This is the left half of a hand-held pipette's housing, 3,000 a year: a foot 25 mm wide over both halves, a grip leaning 22° toward the toe and a head 43 mm wide, wiped with ethanol. With the heel at x = 1 and the sole at y = 0, it holds the fitting bar's edge (x 37–112, y 6–8, 10.35 mm out from the middle plane, pushing up with 30 N); the pump's 32 × 17 × 25 mm block along the grip, foot centred at (24.7, 51.5), and its 20 mm motor 59.5 mm further up; the 2 mm lever pin at (97.25, 13.5), ending 10 mm out; and the trigger's 3.2 mm hole at (82.4, 138.2). The right half has a tongue 0.9 × 1 mm and screw points at (6, 15), (116, 13.7) and (86, 166); bezel, battery drawer, charging socket, hand rest, switches and home sensor also seat here.

The joint lies in the middle plane, so the works can be laid in from the side and need no screws of their own. One PC-ABS moulding forms the skin and all the seats.

- **Walls:** 2 mm leaves 21 mm inside the grip for the 20 mm motor.
- **Bar:** it sits between two ribs 1.2 mm thick. The 30 N acts about 1.4 mm from their root: 30 × 1.4 / (75 × 1.2²/6) = 2.3 MPa.
- **Pump:** gusseted ribs at both ends of the block reach to 7.5 mm from the middle. They overlap its 8.5 mm half-width by 1 mm and stop it sliding along the grip.
- **Pivots:** a 2.1 mm socket takes the lever pin, and a 3 mm peg the trigger.
- **Joint:** a rebate 1.0 mm wide and 1.2 mm deep clears the tongue. Two bosses have 1.75 mm pilot holes; the one in the neck is counterbored for a screw from this side.
- **Notches in the rim:** their ends lean 3.5°, so the mould's steel faces close without rubbing.

CAD program (build123d, mm):

```python
"""Left shell."""

import math
from functools import cache
from build123d import *

WALL, DRAFT = 2, 1
SHUT_OFF = 3.5  # the lean of edges along which a mould's halves shut on each other
HALF, HEEL, TOE, CROTCH, LEAN = 12.5, 1, 120.5, (47.5, 49.3), 22
GRIP_BACK, GRIP_FRONT = -41, 4.3
HEAD_HALF, HEAD_BACK, HEAD_CORNER, HEAD_SLOPE = 21.5, -41.3, (135.5, 215.2), 12
HEAD_THICK = 21
HEAD_WEDGE = 8
HEAD_END = -1.5
BAND_LOW, BAND_HIGH, BAND_END, BAND_SUNK = 127.4, 143.5, 2.7, 0.9
BARB_AT, BARB = -1.5, 0.7
RIB_TOP, RIB_PITCH, RIB_END = 121, 6.6, -7
NUB_AT, NUB, NUB_HIGH = (86, 151.5), 3, 2
SCREW_SEATS = [(6, 15, 1), (116, 13.7, 1), (86, 166, -1)]  # x, y and the side of the head
PILOT, SCREW_LAND = 1.75, 3
LEDGE = 7.5  # the ribs at the ends of the pump's block stop this far from the parting
CHANNELS = 16
PITCH = 4.5
FIRST = 41
ROW = [FIRST + PITCH * k for k in range(CHANNELS)]
MIDDLE = (ROW[0] + ROW[-1]) / 2
STRIPPER_HALF = 6.6
STRIPPER_ENDS = (6, 116.5)
BAR_LOW = 6
BAR_DECK = 8
BAR_ENDS = (37, 112)
EJECT_PIVOT = (MIDDLE + 5 * PITCH, 13.5)
EJECT_SWING = 10.5
EJECT_PIN, EJECT_PIN_LONG, PEG = 2, 20, 3
LEVER_HALF = 7.2
LEVER_TOP = 42
LEVER_BACK = 2.8
LEVER_SHOE = 22.3
TRIGGER_HALF = 5
TRIGGER_LOW = 73.5
TRIGGER_HIGH = 98.5
TRIGGER_PIVOT, TRIGGER_SWING, TRIGGER_BACK, TRIGGER_NOSE, TRIGGER_SEAT = (-0.9, 95.5), 8, 0.8, (-3.5, 87.5), (-5.5, 79)
PLUNGER_TOP = 7
PUMP_AT, PUMP_LONG, BLOCK_WIDE, BLOCK_HIGH = (-22, -6.5), 32, 17, 25
STROKE, BLOW_OUT = 18, 2  # 0.785 µL a mm: 12.5 µL and 1.6 µL in reserve, and 1.6 µL to blow out
SEAL_PLATE = 1.5
CARRIER_HIGH = 8
DRIVE_PLATE = 2.5
MOTOR = 20
MOTOR_NOSE = 2.5
SCREW_LONG = 48.5
CARRIER_AT = BLOCK_HIGH + SEAL_PLATE + BLOW_OUT
DRIVE_AT = CARRIER_AT + CARRIER_HIGH
MOTOR_AT = DRIVE_AT + DRIVE_PLATE + STROKE + MOTOR_NOSE
HOME_AT = DRIVE_AT + DRIVE_PLATE + SCREW_LONG - BLOW_OUT + 1  # the screw's tail clears the beam 1 mm above the stop
LANE_BACK, LANE, LANE_ENDS = -18.6, 2.6, (83.5, 98, 108)  # the leads lie between two ribs, in the grip's axes
BEZEL_HIGH = 7
BEZEL_TOP = 1.8
KEY_FLANGE = 0.9
KEY_PLAY = 0.3
SWITCH_HIGH = 2.5
BOARD = 1.2
BOARD_HALF = 17.5
MAT = 0.5
KEYS_LOW = -BEZEL_TOP - KEY_PLAY - KEY_FLANGE
BOARD_TOP = KEYS_LOW - MAT - SWITCH_HIGH
LUGS = (-14, -45)
LUG_HOLE = -BEZEL_HIGH - 2.8
POWER_AT, JACK_AT = (-39, 15.2), 120.5
JACK_NECK, JACK_SEAT = 7.5, 3  # its square neck slides into a slot in each shell
LIP_ARC = 27.3
LIP_AT = 5.8
TRAY_HIGH = 7.5
TRAY_HALF = 16.3
CELL = 10.3
CELL_Y = 9.5
CELL_Z = 7.75
CLIP_TOP = 11.5
CATCH_AT = -29
CATCH = 0.9
TAIL_END = -68
RAIL_LOW = TRAY_HIGH + 0.25
RAIL_HIGH = TRAY_HIGH + 1.35
RAIL_STOP = -2
UP = Rot(-90, 0, 0)  # stands a piece's z axis up the instrument
GRIP = Pos(*CROTCH) * Rot(0, 0, -LEAN)
TOP = Pos(*HEAD_CORNER) * Rot(0, 0, HEAD_SLOPE)
UNDER = TOP * Pos(0, -HEAD_THICK) * Rot(0, 0, HEAD_WEDGE)
PUMP = GRIP * Pos(*PUMP_AT) * UP
DRAWER = UNDER * UP
TRIGGER_SWITCH = GRIP * Pos(TRIGGER_NOSE[0] - PLUNGER_TOP, TRIGGER_NOSE[1] + 1.5) * Rot(0, 0, -90)
HOME_SENSOR = GRIP * Pos(PUMP_AT[0], PUMP_AT[1] + HOME_AT)
JACK = GRIP * Pos(HEAD_BACK, JACK_AT) * Rot(0, -90, 0)
BASE = (Align.CENTER, Align.CENTER, Align.MIN)
LOW = (Align.MIN, Align.MIN)


def spot(frame, *point):
    return (frame * Pos(*point)).position


def flat(frame, x, y):
    return tuple(spot(frame, x, y))[:2]


def slope(degrees):
    return math.tan(math.radians(degrees))


def grip_x(across, y):
    """Where a line along the grip crosses the height y."""
    return CROTCH[0] + across / math.cos(math.radians(LEAN)) + (y - CROTCH[1]) * slope(LEAN)


def span(x0, x1, y0, y1, mode=Mode.ADD):
    with Locations((x0, y0)):
        Rectangle(x1 - x0, y1 - y0, align=LOW, mode=mode)


def nearest(edges, *points):
    return [min(edges, key=lambda e: (e.center() - Vector(p)).length) for p in points]


def finger_pad(inset):
    """The swelling between lever and trigger."""
    with BuildPart() as pad:
        with BuildSketch(Plane(GRIP)) as side:
            Polygon((-9, LEVER_TOP + inset), (7.2 - inset, LEVER_TOP + inset), (7.2 - inset, 63), (-inset, 84), (-9, 84), align=None)
            fillet(side.vertices().sort_by_distance((7, 63, 0))[0], 30)
        extrude(amount=7.8 - inset, taper=DRAFT)
        fillet(nearest(pad.edges(), spot(GRIP, 7, 50, 7.8)), 4 - inset)
    return pad.part


@cache
def housing(inset=0.0):
    """Half of the housing as a solid, or what lies inset under its skin."""
    half, kink = HALF - inset, CROTCH[1] - (grip_x(GRIP_BACK, CROTCH[1]) - HEEL) / slope(LEAN)
    with BuildPart() as body:
        with BuildSketch():
            Polygon((HEEL, 0), (TOE, 0), (TOE, CROTCH[1] - (TOE - CROTCH[0]) * slope(LEAN)), flat(GRIP, GRIP_FRONT, 0),
                    flat(GRIP, GRIP_FRONT, 158.5), flat(GRIP, GRIP_BACK, 128.5), (HEEL, kink), align=None)
            if inset:
                offset(amount=-inset, kind=Kind.INTERSECTION)
        extrude(amount=half, taper=DRAFT)
        rim = lambda *points: nearest(body.edges(), *[(*p, half) for p in points])
        fillet(rim((HEEL, kink / 2), flat(GRIP, GRIP_BACK, 53)), half - 0.5)
        chamfer(rim(flat(GRIP, GRIP_FRONT, 80)), 3.2 - 0.6 * inset)
        fillet(nearest(body.edges(), spot(GRIP, GRIP_FRONT - 3.4, 80, half), spot(GRIP, GRIP_FRONT - inset, 80, HALF - 3.4)), 2.5 - inset / 2)
        if not inset:
            fillet(rim((TOE / 2, 0), (TOE, 9), flat(GRIP, 40, 0)) + nearest(body.edges(), (TOE, 0, 6), (TOE, 19, 6)), 1.9)
        with BuildSketch(Plane(UNDER)):
            span(-130, 10, inset, 45)
        extrude(amount=25, taper=DRAFT)
        under = Plane(UNDER * Pos(0, inset) * UP)
        fillet([e for e in body.edges() if all(abs(under.to_local_coords(e @ t).Z) < 0.3 and 0.01 < e.center().Z < HALF + 0.01 for t in (0, 1))
                and -100 < under.to_local_coords(e.center()).X < 0], 3 + inset / 2)
        with BuildSketch(Plane(GRIP * Pos(0, BAND_LOW - 50) * UP)):  # the head's round back runs on from the grip's
            span(-120, 80, -30, 0)
            with Locations((HEAD_BACK + inset, 0)):
                RectangleRounded(200, 2 * (HEAD_HALF - inset), HEAD_HALF - inset - 0.3, align=(Align.MIN, Align.CENTER), mode=Mode.SUBTRACT)
        extrude(amount=160, mode=Mode.SUBTRACT)
        if not inset:
            fillet(nearest(body.edges(), spot(UNDER, -30, 0, HEAD_HALF)), 1.2)
        add(finger_pad(inset))
    return body.part


def crowned(back, front, half):
    """A section with a rounded front."""
    with BuildSketch() as section:
        with BuildLine():
            Polyline((front - 2.3, half), (back, half), (back, -half), (front - 2.3, -half))
            ThreePointArc((front - 2.3, -half), (front, 0), (front - 2.3, half))
        make_face()
        fillet(section.vertices().group_by(Axis.X)[-1], 1.2)
    return section.sketch


def notch(frame, x0, x1, y0, y1, high):
    """A notch in a shell's rim, of this size at its floor; it widens toward the parting."""
    with BuildPart() as cut:
        with BuildSketch(Plane(frame * Pos(0, 0, high))):
            span(x0, x1, y0, y1)
        extrude(amount=-high - 2, taper=-SHUT_OFF)
    return cut.part


@cache
def openings():
    """What is left open in the rim of a shell, but for the head's top and front."""
    gap = 0.3
    with BuildPart() as cut:
        with BuildSketch(Plane(UP * Pos(0, 0, -2))):  # sole
            add(stripper_plan(-gap))
            span(MIDDLE, TOE, -STRIPPER_HALF - gap, STRIPPER_HALF + gap)
        extrude(amount=WALL + 3)
        add(notch(Pos(), 0, STRIPPER_ENDS[1] + gap, -3, WALL + 2, STRIPPER_HALF + gap), mode=Mode.INTERSECT)
        add(notch(GRIP, 0, 9, -3, LEVER_TOP + gap, LEVER_HALF + gap))
        with BuildSketch(Plane(GRIP * Pos(0, -3) * UP)):
            add(crowned(5, LEVER_SHOE + gap, LEVER_HALF + gap))
        extrude(amount=5)
        add(notch(GRIP, 1, 9, TRIGGER_LOW - 1.4, TRIGGER_HIGH + gap, TRIGGER_HALF + gap))
        add(notch(GRIP * Pos(HEAD_BACK, JACK_AT), -1, JACK_SEAT + 1, -JACK_NECK / 2 - 0.1, JACK_NECK / 2 + 0.1, JACK_NECK / 2 + 0.1))
        with BuildSketch(Plane(DRAWER * Pos(LIP_AT, 0, -4))):  # for the drawer's lip
            Circle(LIP_ARC)
            Rectangle(60, 2 * (HEAD_HALF - WALL), mode=Mode.INTERSECT)
        extrude(amount=WALL + 5)
        with BuildPart():  # leads the drawer's tail up on to the floor
            with Locations(DRAWER * Pos(LIP_AT, 0, 1.3)):
                Cone(LIP_ARC - 0.1, LIP_ARC + 2.5, 1.3, align=BASE)
                Box(80, 2 * TRAY_HALF, 4, mode=Mode.INTERSECT)
    return cut.part


def head_opening():
    """Where the bezel and the drawer's front close the head."""
    with BuildPart() as cut:
        with BuildSketch(Plane(TOP * Pos(0, 0, -2))):
            span(-110, 40, -BEZEL_HIGH, 60)
            span(HEAD_END, 40, -40, 0)
            offset(amount=(HEAD_HALF + 1) * slope(0.6), kind=Kind.INTERSECTION)
        extrude(amount=HEAD_HALF + 4, taper=0.6)
    return cut.part


def counterbores(side):
    return [Pos(x, y, SCREW_LAND) * Solid.make_cone(2.35, 2.7, 35) for x, y, head in SCREW_SEATS if head == side]


def shell_ribs():
    """Pockets, cradles and pegs inside both shells."""
    pump, lever, trigger = GRIP * Pos(*PUMP_AT), Pos(*EJECT_PIVOT), GRIP * Pos(*TRIGGER_PIVOT)
    with BuildPart() as ribs:
        for along, long, wide in ((4, PUMP_LONG, BLOCK_WIDE), (BLOCK_HIGH - 4, PUMP_LONG, BLOCK_WIDE), (MOTOR_AT + 12, MOTOR + 0.3, MOTOR + 0.3)):
            with BuildSketch(Plane(pump * Pos(0, 0, 1.2))):  # cradles of block and motor
                span(-20, long / 2 + 1.5, along - 0.5, along + 0.5)
            extrude(amount=HALF, taper=-0.6)
            with BuildSketch(Plane(PUMP * Pos(0, 0, along))):
                SlotOverall(long + 0.3, wide + 0.25)
            extrude(amount=2, both=True, mode=Mode.SUBTRACT)
        with BuildSketch(Plane.XY.offset(LEDGE + 0.3)):  # pocket of the fitting bar
            span(BAR_ENDS[0] - 1.4, BAR_ENDS[1] + 1.4, BAR_LOW - 1.3, BAR_DECK + 1.3)
            span(BAR_ENDS[0] - 0.2, BAR_ENDS[1] + 0.2, BAR_LOW - 0.1, BAR_DECK + 0.1, Mode.SUBTRACT)
        extrude(amount=HALF - LEDGE)
        with BuildSketch(Plane.XY.offset(LEDGE)):
            for along, way in ((0, -1), (BLOCK_HIGH, 1)):  # gusseted ribs at the ends of the block
                with Locations(pump * Pos(0, along + way * 0.7)):
                    Rectangle(16, 1.2)
                with Locations(*[pump * Pos(x, along + way * 2.35) for x in (-6, 0, 6)]):
                    Rectangle(1.2, 4.5)
        extrude(amount=HALF - LEDGE)
        with BuildSketch(Plane(lever * Rot(0, 0, EJECT_SWING) * lever.inverse() * GRIP * Pos(LEVER_BACK + 0.04, 17, LEVER_HALF - 1.7))):
            with GridLocations(0, 5, 1, 3):  # the lever's stop, right behind the fingers
                span(-4.5, 0, -0.6, 0.6)
        extrude(amount=HALF - LEVER_HALF, taper=-0.6)
        with BuildSketch(Plane(GRIP * Pos(0, 0, 0.1))):  # keeps the leads off the lead screw
            span(LANE_BACK - 1, LANE_BACK, LANE_ENDS[0], LANE_ENDS[2])
        extrude(amount=HALF, taper=-0.6)
        with BuildSketch(Plane(trigger * Rot(0, 0, -TRIGGER_SWING) * Pos(TRIGGER_BACK - TRIGGER_PIVOT[0], -19.8))):  # the trigger's stop
            span(-5.5, 0, -0.6, 0.6)
        extrude(amount=HALF, taper=-0.6)
        posts = [(lever, 4.8, LEVER_HALF + 0.2), (trigger, PEG, TRIGGER_HALF - 1.8), (trigger, 4.2, TRIGGER_HALF + 0.2),
                 *[(TRIGGER_SWITCH * Pos(x, 0), PEG, 3) for x in (-3.25, 3.25)]]
        for place, d, end in posts:
            with Locations(place * Pos(0, 0, end)):
                Cone(d / 2, d / 2 + (HALF - end) * slope(0.6), HALF - end, align=BASE)
        with Locations(lever * Pos(0, 0, LEVER_HALF + 0.2) * Rot(180, 0, 0)):  # socket of the lever's pin
            CounterSinkHole(EJECT_PIN / 2 + 0.05, EJECT_PIN / 2 + 0.4, EJECT_PIN_LONG / 2 - LEVER_HALF, 90)
        with BuildSketch(Plane(GRIP * Pos(*TRIGGER_SEAT))):  # seat of the trigger spring
            span(-1.2, 0, -3.2, 3.3)
        extrude(amount=HALF, taper=-0.6)
        for y, z in ((0, 2.15), (2.65, 0)):  # and two fins round its end
            with BuildSketch(Plane(GRIP * Pos(*TRIGGER_SEAT) * Pos(0.2, y, z))):
                Rectangle(2, 1)
            extrude(amount=HALF, taper=-0.6)
        with BuildSketch(Plane(UNDER * Pos(0, 0, TRAY_HALF - 1.3))):  # the drawer's rail, with its stop and a lead-in
            Polygon((TAIL_END, RAIL_LOW), (RAIL_STOP - 1.5, RAIL_LOW), (RAIL_STOP + 1.2, RAIL_HIGH - 0.3), (RAIL_STOP + 1.2, CLIP_TOP), (RAIL_STOP, CLIP_TOP),
                    (RAIL_STOP, RAIL_HIGH), (TAIL_END, RAIL_HIGH), align=None)
        extrude(amount=8, taper=-0.6)
        with BuildSketch(Plane(TOP * Pos(0, BOARD_TOP - BOARD - 0.1, BOARD_HALF - 1.5))):  # ledge under the display
            span(-9.5, -5, -1, 0)
        extrude(amount=5, taper=-0.6)
        with BuildSketch(Plane(UNDER * Pos(0, CELL_Z + CELL / 2, CELL_Y - 1.5))):  # keeps a cell in its cradle
            span(-30, -18, 0.45, 1.45)
        extrude(amount=HALF, taper=-0.6)
        with Locations(*[TOP * Pos(x, LUG_HOLE, BOARD_HALF + 0.5) for x in LUGS]):  # pegs for the bezel
            Cylinder(1.2, 3, align=BASE)
        add(housing(BAND_SUNK), mode=Mode.INTERSECT)
        with BuildSketch(Plane.XY.offset(HALF - WALL - BARB)):  # pad behind the barb's notch
            along_band(BARB_AT - 1.4, 1.8, 1.2)
        extrude(amount=BARB + 0.05)
    return ribs.part


def screw_bosses(side):
    with BuildPart() as bosses:
        for x, y, head in SCREW_SEATS:
            with BuildSketch():
                with Locations((x, y)):
                    Circle(3.6 if head == side else 2.3)
                if y < BAND_LOW:  # tied to the end wall
                    span(*sorted((x, 0 if x < MIDDLE else TOE)), y - 1.2, y + 1.2)
            extrude(amount=HALF, taper=-0.6)
        add(housing(BAND_SUNK), mode=Mode.INTERSECT)
    return bosses.part


def along_band(start, end, more):
    """A patch of the grip's side under the hand rest."""
    low, high = BAND_LOW - more, BAND_HIGH + more
    Polygon(*[(grip_x(across, y), y) for across, y in ((start, low), (end, low), (end, high), (start, high))], align=None)


def barb_notch():
    with BuildPart() as notch:
        with BuildSketch(Plane.XY.offset(HALF - BAND_SUNK - BARB - 0.05)):
            along_band(BARB_AT - 0.25, BAND_END, 0.1)
        extrude(amount=BARB + 0.2)
    return notch.part


def grip_rib(y):
    """A rib along the side, which fades round the back."""
    back, end, r = grip_x(GRIP_BACK + HALF, y) - 0.15, grip_x(RIB_END, y), HALF - 2
    with BuildPart() as rib:
        with BuildLine(Plane.XZ.offset(-y)):
            Line((end, r), (back, r))
            CenterArc((back, 0), r, 90, 84)
        with BuildSketch(Plane.YZ.offset(end)):
            with Locations((y, r)):
                Circle(2.6)
        sweep()
        with Locations(Location((end, y, r), (0, 90, 0))):
            Sphere(2.6, 0, 90, align=BASE)
    return rib.part


def neck_nub():
    with BuildPart() as nub:
        with Locations((*NUB_AT, HALF - 1)):
            Cone(NUB / 2 + 0.2, NUB / 2 - 0.4, NUB_HIGH + 1, align=BASE)
        fillet(nub.edges().sort_by(Axis.Z)[-1], 0.8)
    return nub.part


@cache
def half_shell(side):
    """The right shell (side 1) or the mirror image of the left (side -1), skin up."""
    rim = Face(housing(WALL).faces().sort_by(Axis.Z)[0].outer_wire())
    with BuildPart() as band:
        with BuildSketch():
            along_band(-50, BAND_END + 0.2, 0.1)
        extrude(amount=HALF + 1, taper=-0.6)
        add(housing(BAND_SUNK), mode=Mode.SUBTRACT)
    with BuildPart() as shell:
        add(housing())
        add([neck_nub(), *[grip_rib(RIB_TOP - RIB_PITCH * k) for k in range(4)]])
        add([band.part, housing(WALL)], mode=Mode.SUBTRACT)
        add([shell_ribs(), screw_bosses(side)])
        with BuildSketch(Plane(JACK)):  # seat of the charging socket
            Circle(6)
            span(0, 7, -7, 7, Mode.INTERSECT)
        extrude(amount=-1.8)
        with BuildSketch(Plane(JACK).offset(-1.7)):
            span(0, 7.5, -6.2, 6.2)
        extrude(amount=1.7 - JACK_SEAT)
        with Locations(*[HOME_SENSOR * (Pos(4.4 * k, 0, 2.7) if side > 0 else Pos(9 * k, 0, LEDGE)) for k in (-1, 1)]):  # posts that hold the home sensor
            Cone(1.5, 1.6, 8.5 if side > 0 else 3.2, align=BASE)
        if side < 0:
            with Locations(*[HOME_SENSOR * Pos(x, 0, LEDGE) for x in (-9, 9)]):
                Cylinder(0.9, 4)
            with Locations(*[TRIGGER_SWITCH * Pos(x, 0, 0.5) for x in (-3.25, 3.25)]):
                Cylinder(0.92, 5.5)
            with BuildSketch(Plane(GRIP * Pos(LANE_BACK + LANE, 0, 3))):  # holds the leads down
                span(0, 1, *LANE_ENDS[1:])
            extrude(amount=8, taper=-0.6)
        with BuildSketch():  # a tongue on the right shell, its rebate in the left
            add(offset(rim, 0.9 if side > 0 else 1, mode=Mode.PRIVATE))
            add(rim, mode=Mode.SUBTRACT)
            span(0, HEAD_CORNER[0] + 10, BAND_LOW - 1 - side / 5, HEAD_CORNER[1] + 30, Mode.SUBTRACT)
            with Locations(GRIP):  # the thin wall over the lever has neither
                span(0, 9, LEVER_TOP, LEVER_TOP + WALL + 1 + side / 5, Mode.SUBTRACT)
        extrude(amount=1.1 - side / 10, dir=(0, 0, -side), mode=Mode.ADD if side > 0 else Mode.SUBTRACT)
        add([openings(), head_opening(), barb_notch(), *counterbores(side)], mode=Mode.SUBTRACT)
        for x, y, head in SCREW_SEATS:
            with Locations((x, y)):
                Cylinder(*((1.25, SCREW_LAND + 1) if head == side else (PILOT / 2, 7.5)), align=BASE, mode=Mode.SUBTRACT)
        with BuildSketch(Plane(UNDER * Pos(CATCH_AT - 0.4, TRAY_HIGH - 2.48, HEAD_HALF - WALL))):  # dimple for the drawer's catch
            Rectangle(3, 5.25)
        extrude(amount=CATCH - 0.05, taper=3, mode=Mode.SUBTRACT)
        if side < 0:
            with BuildSketch(Plane(TOP * Pos(POWER_AT[0], 0, HEAD_HALF + 1))):  # notch for the power switch
                span(-2.5, 2.5, BOARD_TOP - BOARD - 3.5, 0)
            extrude(amount=-WALL - 1.5, mode=Mode.SUBTRACT)
    return shell.part


def stripper_plan(inset=0.0):
    with BuildSketch() as plan:
        span(STRIPPER_ENDS[0] + STRIPPER_HALF, STRIPPER_ENDS[1] - inset, inset - STRIPPER_HALF, STRIPPER_HALF - inset)
        with Locations((STRIPPER_ENDS[0] + STRIPPER_HALF, 0)):
            Circle(STRIPPER_HALF - inset)
    return plan.sketch


result = mirror(half_shell(-1), Plane.XY)
```
